Two of these hang a hand-operated slide valve under a lifter's sheet-metal cover. Datum is the cover's underside and the inner face of the bracket, toward the valve.

The valve's 16 mm spool runs parallel to the cover, 49 mm below it, through both brackets. At one end a 24 mm nut clamps the bracket against the spool; at the other the spool just rests in it, and the sliding sleeve, 38 mm across, stops against the inner face. Two M5 screws go up into the cover, 23 and 35 mm outward from that face.

People will grab the valve: allow 300 N along the spool on one bracket. It hangs in the open, in rain. 600 a year.

A plain angle is enough, made so that the same piece serves both ends. The 300 N grab acts 49 mm below the cover and puts 14.7 N m on the fold and on the foot's first screw hole, where 22 mm of width is left. In 5 mm steel that is 159 MPa, about two thirds of the yield of S235. In 3 mm it would be 440 MPa, and the foot would stay bent.

The foot is 43 mm long and points outward, away from the sleeve, so both screws can be reached from below. The leg ends in a 14 mm radius round a 16.5 mm eye, which lets the spool slip in and gives the nut and the sleeve a flat face to bear on. The blank is laser cut with all its holes and folded once, then powder coated against the rain.

CAD program (CadQuery, mm):

```python
"""Valve bracket. Its foot's top is z = 0, its leg's face toward the sleeve x = 0."""

import cadquery as cq

M5_CLEAR = 5.8
COVER_FLAT = 315
VALVE_Y = -364
BRACKET_T = 5
BRACKET_W = 28
BRACKET_FOOT = 43
BRACKET_SCREWS = (23, 35)
BRACKET_DROP = -VALVE_Y - COVER_FLAT
SPOOL_EYE = 16.5


def bent_section(plane, foot, drop, t, r):
    """Section of a sheet of thickness t, bent down with the inside radius r."""
    return (
        cq.Workplane(plane)
        .moveTo(-foot, 0)
        .lineTo(-(r + t), 0)
        .tangentArcPoint((0, -(r + t)), relative=False)
        .lineTo(0, -drop)
        .lineTo(-t, -drop)
        .lineTo(-t, -(r + t))
        .tangentArcPoint((-(r + t), -t), relative=False)
        .lineTo(-foot, -t)
        .close()
    )


t = BRACKET_T
leg_end = cq.Workplane("YZ", origin=(0, 0, -BRACKET_DROP)).circle(BRACKET_W / 2).extrude(-t)
bracket = (
    bent_section("XZ", BRACKET_FOOT, BRACKET_DROP, t, t)
    .extrude(BRACKET_W / 2, both=True)
    .union(leg_end)
    .faces(">X")
    .workplane(origin=(0, 0, -BRACKET_DROP))
    .hole(SPOOL_EYE)
    .faces(">Z")
    .workplane(origin=(0, 0, 0))
    .pushPoints([(-x, 0) for x in BRACKET_SCREWS])
    .hole(M5_CLEAR)
)

result = bracket
```
